A survey boat's tube frame has folding joints. In each, a tongue turns between the two cheeks of a fork, and this part is the axis.

- Fork: 30 mm over its outer faces, with an 8.2 mm slot in the middle. Tongue: 8 mm thick. Both are anodised aluminium with reamed 8 mm bores in line.
- Turns through 90° by hand, a few times a day at most. Play at the joint must stay small.
- Worst load: 1,020 N from the tongue, square to the axis, when the laden boat is knocked.
- On some joints a hexagon 10 mm across flats stands on the fork's face, 15 mm from the axis.
- Goes in from either side, stays in by itself, and comes out again with hand tools.
- Fresh and salt water.
- 500 a year.

The pin must carry 1,020 N in double shear, resist salt water and come out for service. I turn it from stainless 316 bar and passivate it.

The shank is 7.96 mm, which leaves 0.04 mm in the reamed bores. Shear is 1,020 / (2 × 49.8) = 10 MPa. Taking the cheeks' reactions at their middles, bending is about 3.9 N m, or 78 MPa.

A head 12 mm across and 2 mm high stops it on one side. Its 6 mm radius clears the neighbouring hexagon, whose corner comes within 9.2 mm of the axis. On the other side a 0.8 mm groove, 6 mm across at its floor, takes a standard E-clip. The groove starts 30.3 mm from the head, so the clip never binds on the 30 mm fork. A 3 mm tail backs the groove, and its 0.5 mm chamfer leads the pin through three bores.

The model, in build123d:

```python
"""Hinge pin."""

from functools import cache
from build123d import *

LEAD_IN = 0.5
FORK_W = 30
PIN_D, PIN_PLAY, PIN_HEAD_D, PIN_HEAD, PIN_TAIL = 8, 0.04, 12, 2, 3
CLIP_D = 6
CLIP_GROOVE = 0.8
CLIP_GAP = 0.3


def revolved(points):
    """The solid of a profile (radius, z) about the z axis."""
    with BuildPart() as body:
        with BuildSketch(Plane.XZ):
            Polygon(*points, align=None)
        revolve(axis=Axis.Z)
    return body.part


PIN_GROOVE = FORK_W + CLIP_GAP
PIN_L = PIN_GROOVE + CLIP_GROOVE + PIN_TAIL


@cache
def make_hinge_pin():
    r, head, far = (PIN_D - PIN_PLAY) / 2, PIN_HEAD_D / 2, PIN_GROOVE + CLIP_GROOVE
    return revolved([(0, PIN_HEAD), (head - LEAD_IN, PIN_HEAD), (head, PIN_HEAD - LEAD_IN), (head, 0), (r, 0), (r, -PIN_GROOVE), (CLIP_D / 2, -PIN_GROOVE),
                     (CLIP_D / 2, -far), (r, -far), (r, LEAD_IN - PIN_L), (r - LEAD_IN, -PIN_L), (0, -PIN_L)])


result = make_hinge_pin()
```
